- Encloses a priming screw under a submerged pump's first impeller, so that the screw can lift coolant when the tank is low.
- Stands on a flat ring, 66 mm outside with a 55 mm hole. Heights count from the ring's upper face.
- Priming screw: 35.5 mm in diameter on a 15.9 mm hub. Its flight starts at 9.5 mm and runs up into the impeller, at up to 3,450 rpm.
- The impeller's inlet tube, 37 mm inside and 39 mm outside, turns with its lower end at 42 mm.
- Two strap hooks beside the ring reach a height of 1 mm, 33.5 mm from the axis. The surrounding cup is 81 mm inside.
- The lowest liquid level is at 40 mm.
- Flow 130 L/min, coolant at 0 to 80 °C with 2 mm chips.
- 10,000 a year are needed.

A screw lifts liquid only if a close wall surrounds it. The throat is therefore 37 mm inside, 0.75 mm clear of the screw all round, and matches the impeller's inlet without a step. Round the hub the flow is 2.17 million mm³/s / 877 mm² = 2.5 m/s.

The throat ends at 40 mm, level with the lowest liquid and 2 mm below the turning tube.

At the bottom the funnel widens to a skirt of 63 mm. That stands on the ring with 1.5 mm left outside for a weld, and 2 mm from the strap hooks. The flat roof between skirt and throat lies at 12 to 13 mm. Where the liquid turns up into the throat, the bend gives it a rounded edge of 3 mm radius.

The shape is thin, round and open at both ends, so it is drawn in steps from 1 mm 304 sheet and trimmed at skirt and throat. The roof carries two shallow dimples.

CAD program (CadQuery, mm):

```python
"""Inlet funnel."""

import math

import cadquery as cq

SHEET = 1
FUNNEL_D, FUNNEL_H, THROAT_H, DIMPLE_R, DIMPLE_ANGLE = 63, 12, 40, 25, 63
EYE_D = 37
BEND_IN, BEND_OUT = 2, 3  # bend radii on the two sides of the sheet

EYE_R = EYE_D / 2
RIM_R = FUNNEL_D / 2
TOP = FUNNEL_H + SHEET

funnel = (
    cq.Workplane("XZ")
    .moveTo(EYE_R, THROAT_H)
    .lineTo(EYE_R, FUNNEL_H + BEND_OUT)
    .tangentArcPoint((EYE_R + BEND_OUT, FUNNEL_H), relative=False)
    .lineTo(RIM_R - BEND_OUT, FUNNEL_H)
    .tangentArcPoint((RIM_R - SHEET, FUNNEL_H - BEND_IN), relative=False)
    .lineTo(RIM_R - SHEET, 0)
    .lineTo(RIM_R, 0)
    .lineTo(RIM_R, TOP - BEND_OUT)
    .tangentArcPoint((RIM_R - BEND_OUT, TOP), relative=False)
    .lineTo(EYE_R + BEND_OUT, TOP)
    .tangentArcPoint((EYE_R + SHEET, TOP + BEND_IN), relative=False)
    .lineTo(EYE_R + SHEET, THROAT_H)
    .close()
    .revolve(360, (0, 0, 0), (0, 1, 0))
)

for side in (-1, 1):  # dimples
    angle = math.radians(side * DIMPLE_ANGLE)
    x, y = DIMPLE_R * math.cos(angle), DIMPLE_R * math.sin(angle)
    boss = cq.Solid.makeCone(1.8, 3.2, SHEET, pnt=cq.Vector(x, y, FUNNEL_H - SHEET))
    pit = cq.Solid.makeCone(1.5, 2.9, SHEET, pnt=cq.Vector(x, y, FUNNEL_H))
    funnel = funnel.union(cq.Workplane(obj=boss)).cut(cq.Workplane(obj=pit))

result = funnel
```
